- Holds motor, worm and wheel of the joint halfway along a robot's finger. 500 a year.
- Datum (mm): knuckle axis; z along the finger, y toward its pad, x across.
- Side plates: inner faces x ±4.8; 2 mm dowels at (y, z) = (2.6, 25.3), (2.6, 32.2), M1.6 screws at (2.9, 29.7).
- Joint axis: (4, 40). Bushes 4 mm across at -x and 5.5 mm at +x. Wheel 4.4 wide, 5.8 in radius, swinging 90°, with a 0.4 bush flange each side.
- Worm: axis y -3.5, z 31.7–45.7, thread 5.8 across. Front bush 3.5 across; rear thrust bush M7 x 0.5, adjustable ±0.2.
- Gearmotor: 8 across, face at z 30.6, nose 7 x 2.4 with a flat toward +x.
- Link pin: 2 mm, at (1, 43.6), from -x.
- Circuit board: on y 4.4, screw at z 27.7.
- Back cover: inner face y -7.8 up to z 40, then sloping to y -6.6 at z 45.8.
- Peak joint torque 0.7 N m, 140 N along the worm. Greased.

The worm and wheel only mesh well if their axes stay 7.5 mm apart and square, so all their seats go in one block. I mill it from 7075.

The worm's bores step down from the motor's end: 7.03, M7, 6.5, 6 and 3.5 mm. All are cut from one side in one set-up and share an axis. Both joint seats are reamed in line across the block.

The slot for the wheel is 5.3 mm wide: 4.4 mm of wheel, two flanges and 0.05 mm of play at each. That leaves cheeks 2.15 mm thick for the bushes. The slot's floor is stepped to follow the wheel, and its deepest step ends before the front bush's seat.

M1.6 set screws from +x hold the motor's flat and lock the thrust bush after its float is set. The back lies at y = -7.6, 0.2 mm inside the cover, and slopes down past z = 40. A thin tail reaches back to z = 23.6 to carry the board and one dowel.

CAD program (FreeCAD, mm):

```python
"""Gear housing. Holds the gearmotor, both bushes of the worm and both of the middle joint."""

import math

import FreeCAD as App
import Part
from FreeCAD import Vector

PITCH = {1.6: 0.35, 2: 0.4, 2.5: 0.45, 3: 0.5, 4: 0.7, 7: 0.5}
LEAD_IN = 0.3
RUN = 0.03
PIN_D = 2  # dowels and link pins
PLAY = 0.05  # at each thrust face
FLANGE_T = 0.4  # of the bronze bushes
SMALL_BUSH = dict(bore=3, d=4, length=1.5, flange=5.4)  # knuckles, middle joints and the thumb's swing
JOINT_BUSH = dict(bore=4.5, d=5.5, length=2.1, flange=6.6)
WORM_BUSH = dict(bore=2.5, d=3.5, length=2, flange=4.4)
SET_SCREW = (1.6, 2)
MIDDLE_JOINT = (4, 40)
CORE_HALF = 4.8
PLATE_THREAD = 3.2
HOUSING_DOWELS, HOUSING_SCREW, BOARD_SCREW_Z = ((2.6, 25.3), (2.6, 32.2)), (2.9, 29.7), 27.7
HOOD_Z, NOSE_DROP = 40, 1.2
MODULE = 0.5
WHEEL_TEETH = 20
WHEEL_SHIFT = 0.2
WORM_PITCH_D = 4.8
WORM_CENTRES = (MODULE * WHEEL_TEETH + WORM_PITCH_D) / 2 + WHEEL_SHIFT * MODULE
WORM_Y = MIDDLE_JOINT[0] - WORM_CENTRES
WORM_BORE = 6
WORM_FACES = (-3.8, 3.3)
THRUST_THREAD = 7
THRUST_L = 2.8
THRUST_THREAD_L = 1.5
THRUST_SEAT_D, THRUST_TRAVEL, THRUST_SCREW_Z = THRUST_THREAD - PITCH[THRUST_THREAD], 0.2, 35.3  # the bush can be set so far each way
WHEEL_W = 4.4
MOTOR_FACE_Z = 30.6
NOSE_D = 7
NOSE_L = 2.4
MOTOR_SCREW_Z = 31.9
TAIL_Z, TAIL_Y = 23.6, (0.8, 4.4)
HOUSING_TOP, HOUSING_END, CHEEK_R = -7.6, 45.8, 4.2
WHEEL_ROOM = ((0.5, 33.9, 49), (-1, 34.9, 49), (-1.8, 36.6, 43.4))  # the steps of the wheel's slot: floor, from, to
ANCHOR = (-3, 3.6)
SIDES = (-1, 1)


def plus(a, b):
    return tuple(u + v for u, v in zip(a, b))


def outline(*corners):
    """A face through corners (u, v), or (u, v, radius) where a corner is rounded."""
    points, turns = [Vector(c[0], c[1], 0) for c in corners], []
    for k, corner in enumerate(corners):
        here = points[k]
        if len(corner) > 2:
            radius = corner[2]
            back = (points[k - 1] - here).normalize()
            on = (points[(k + 1) % len(points)] - here).normalize()
            half = back.getAngle(on) / 2
            crown = here + (back + on).normalize() * (radius / math.sin(half) - radius)
            reach = radius / math.tan(half)
            turns.append((here + back * reach, crown, here + on * reach))
        else:
            turns.append((here,))
    edges = []
    for turn, following in zip(turns, turns[1:] + turns[:1]):
        if len(turn) == 3:
            edges.append(Part.Arc(*turn).toShape())
        edges.append(Part.LineSegment(turn[-1], following[0]).toShape())
    return Part.Face(Part.Wire(edges))


def strip(u0, u1, v0, v1, radius):
    return outline((u0, v0, radius), (u1, v0, radius), (u1, v1, radius), (u0, v1, radius))


def along_x(face, x0, x1):
    """Extrudes an outline (y, z)."""
    face.Placement = App.Placement(Vector(x0, 0, 0), App.Rotation(Vector(1, 1, 1), 120))
    return face.extrude(Vector(x1 - x0, 0, 0))


def along_y(face, y0, y1):
    """Extrudes an outline (x, z)."""
    face.Placement = App.Placement(Vector(0, y0, 0), App.Rotation(Vector(1, 0, 0), 90))
    return face.extrude(Vector(0, y1 - y0, 0))


def hole(at, way, d, depth):
    """A hole from a face inward."""
    return Part.makeCylinder(d / 2, depth, Vector(*at), Vector(*way))


def across(at, d, half):
    """A hole along x through a piece that is 2 x half wide, with a lead-in at both ends."""
    tools = [hole((-half, *at), (1, 0, 0), d, 2 * half)]
    for side in SIDES:
        tools.append(Part.makeCone((d + LEAD_IN) / 2, d / 2, LEAD_IN / 2, Vector(side * half, *at), Vector(-side, 0, 0)))
    return tools


def plate_holes(dowels, screw):
    """What holds a block between the side plates."""
    tools = []
    for at in dowels:
        tools += across(at, PIN_D, CORE_HALF)
    tools.append(hole((-CORE_HALF, *screw), (1, 0, 0), 1.6 - PITCH[1.6], 2 * CORE_HALF))
    for side in SIDES:
        tools.append(hole((side * CORE_HALF, *screw), (-side, 0, 0), 1.6, PLATE_THREAD))
    return tools


THRUST_FACE_Z = MIDDLE_JOINT[1] + WORM_FACES[0] - PLAY / 2
WORM_BUSH_Z = MIDDLE_JOINT[1] + WORM_FACES[1] + PLAY / 2 + FLANGE_T
WORM_BORES = ((NOSE_D + RUN, MOTOR_FACE_Z + NOSE_L + 0.1), (THRUST_THREAD, THRUST_FACE_Z - THRUST_L + THRUST_THREAD_L + 2 * THRUST_TRAVEL), (THRUST_SEAT_D, THRUST_FACE_Z + 2 * THRUST_TRAVEL),
              (WORM_BORE, WORM_BUSH_Z), (WORM_BUSH["d"], HOUSING_END))  # diameter, and the z where it ends
ANCHOR_AT = plus(MIDDLE_JOINT, ANCHOR)
SLOT_HALF, SLOT_R = WHEEL_W / 2 + PLAY + FLANGE_T, 1.3


def housing_outline():
    y, z = MIDDLE_JOINT
    return outline((TAIL_Y[0], TAIL_Z, 0.8), (TAIL_Y[1], TAIL_Z, 0.8), (TAIL_Y[1], z - CHEEK_R - 0.4, 1.6), (y + CHEEK_R, z - CHEEK_R + 1.4, 2.5), (y + CHEEK_R, z + 2.4, CHEEK_R),
                   (y - 2, HOUSING_END, 2), (HOUSING_TOP + NOSE_DROP, HOUSING_END), (HOUSING_TOP, HOOD_Z), (HOUSING_TOP, MOTOR_FACE_Z), (TAIL_Y[0], MOTOR_FACE_Z))


y, z = MIDDLE_JOINT
housing = along_x(housing_outline(), -CORE_HALF, CORE_HALF)
cuts = []
for floor, z0, z1 in WHEEL_ROOM:
    cuts.append(along_y(strip(-SLOT_HALF, SLOT_HALF, z0, z1, SLOT_R), floor, y + CHEEK_R))
for d, end in WORM_BORES:
    cuts.append(hole((0, WORM_Y, MOTOR_FACE_Z), (0, 0, 1), d, end - MOTOR_FACE_Z))
for side, bush in zip(SIDES, (SMALL_BUSH, JOINT_BUSH)):
    cuts.append(hole((side * CORE_HALF, y, z), (-side, 0, 0), bush["d"], CORE_HALF))
cuts.append(hole((-CORE_HALF, *ANCHOR_AT), (1, 0, 0), PIN_D, CORE_HALF - SLOT_HALF))
for screw_z in (MOTOR_SCREW_Z, THRUST_SCREW_Z):
    cuts.append(hole((CORE_HALF, WORM_Y, screw_z), (-1, 0, 0), SET_SCREW[0], CORE_HALF))
cuts += plate_holes(HOUSING_DOWELS, HOUSING_SCREW)
cuts.append(hole((0, TAIL_Y[1], BOARD_SCREW_Z), (0, -1, 0), 1.6, TAIL_Y[1] - TAIL_Y[0]))
for tool in cuts:
    housing = housing.cut(tool)

result = housing.removeSplitter()
Part.show(result)
```
